Two wheel drives of a patrol robot slide into this part from the hull's sides, and it joins them into a rigid front axle. All distances are from the robot's centre line or the axle's axis. The hull walls' inner faces are 136 mm out, 3 mm thick, and vary a little after welding. Each drive has a flange outside the wall with six M6 screws on a 102 mm circle, reaching 12 mm in from the wall's outer face; an 87.95 mm spigot with an O-ring, reaching 18 mm in; and behind it a motor 84 mm across. The drives' inner ends are 38 mm from the centre line, and six leads with plugs must get out between them. A battery, 184 mm wide, stands 52 mm behind the axis. Each wheel brings 250 N at rest, 140 mm outside the wall, and up to 80 N m of torque. Thirty are made each year.

The motors set the bore: 86 mm leaves 1 mm round them. Each end is opened to an 88 mm seat, 20 mm deep, where the spigot centres the drive and the O-ring seals.

The ends need 116 mm outside, so that the M6 threads keep 4 mm of metal on both sides. A straight tube of that size would cut 6 mm into the battery, so the middle is turned down to 94 mm and clears it by about 5 mm. The remaining 4 mm wall is ample: 35 N m of bending gives under 2 MPa.

At 270.7 mm the tube is 1.2 mm shorter than the gap between the walls. Shims fill the rest, and the drive screws then clamp each wall without pulling the hull out of shape.

One 36 mm port in the middle lets the leads out. The tube is turned from thick 6061 tube, the port is milled, and the twelve threads are tapped 14 mm deep in a jig.

The model, in CadQuery:

```python
"""Front axle tube."""

import cadquery as cq

SHEET = 3.04
PITCH = {3: 0.5, 4: 0.7, 5: 0.8, 6: 1, 8: 1.25, 10: 1.5}
TAP_DRILL = {3: 2.5, 4: 3.3, 5: 4.2, 6: 5, 8: 6.8}
HULL_Y = 139
IN_Y = HULL_Y - SHEET
FLANGE_D = 116
FLANGE_PCD = 102
TUBE_D, TUBE_BORE, TUBE_SEAT, TUBE_SEAT_L, TUBE_FLANGE, TUBE_RAMP, TUBE_PORT = 94, 86, 88, 20, 18, 28, 36
TUBE_SHIM = 0.61  # at each end of the front tube; thinner or thicker shims suit the welded hull


def drill_depth(d, depth):
    """How deep the tap drill's full diameter goes for a blind thread."""
    return depth + 2.5 * PITCH[d]


def tube_shape(half):
    upper = [
        (TUBE_D / 2, half - TUBE_FLANGE - TUBE_RAMP),
        (FLANGE_D / 2, half - TUBE_FLANGE),
        (FLANGE_D / 2, half),
        (TUBE_SEAT / 2, half),
        (TUBE_SEAT / 2, half - TUBE_SEAT_L),
        (TUBE_BORE / 2, half - TUBE_SEAT_L),
    ]
    return [(r, -z) for r, z in reversed(upper)] + upper


FRONT_TUBE_HALF = IN_Y - TUBE_SHIM
FRONT_TUBE_SHAPE = tube_shape(FRONT_TUBE_HALF)
TUBE_THREAD = 14

tube = (
    cq.Workplane("XZ")
    .polyline(FRONT_TUBE_SHAPE)
    .close()
    .revolve(360, (0, 0), (0, 1))
)
tube = tube.faces("<Z or >Z").edges(cq.selectors.RadiusNthSelector(0)).chamfer(0.8)
tube = tube.faces("<Z or >Z").edges(cq.selectors.RadiusNthSelector(-1)).chamfer(0.5)

for end in (">Z", "<Z"):
    tube = (
        tube.faces(end)
        .workplane(origin=(0, 0, 0))
        .polarArray(FLANGE_PCD / 2, 0, 360, 6)
        .cboreHole(TAP_DRILL[6], 6, TUBE_THREAD, drill_depth(6, TUBE_THREAD))
    )

tube = tube.cut(cq.Workplane("YZ").circle(TUBE_PORT / 2).extrude(TUBE_D))

result = tube
```
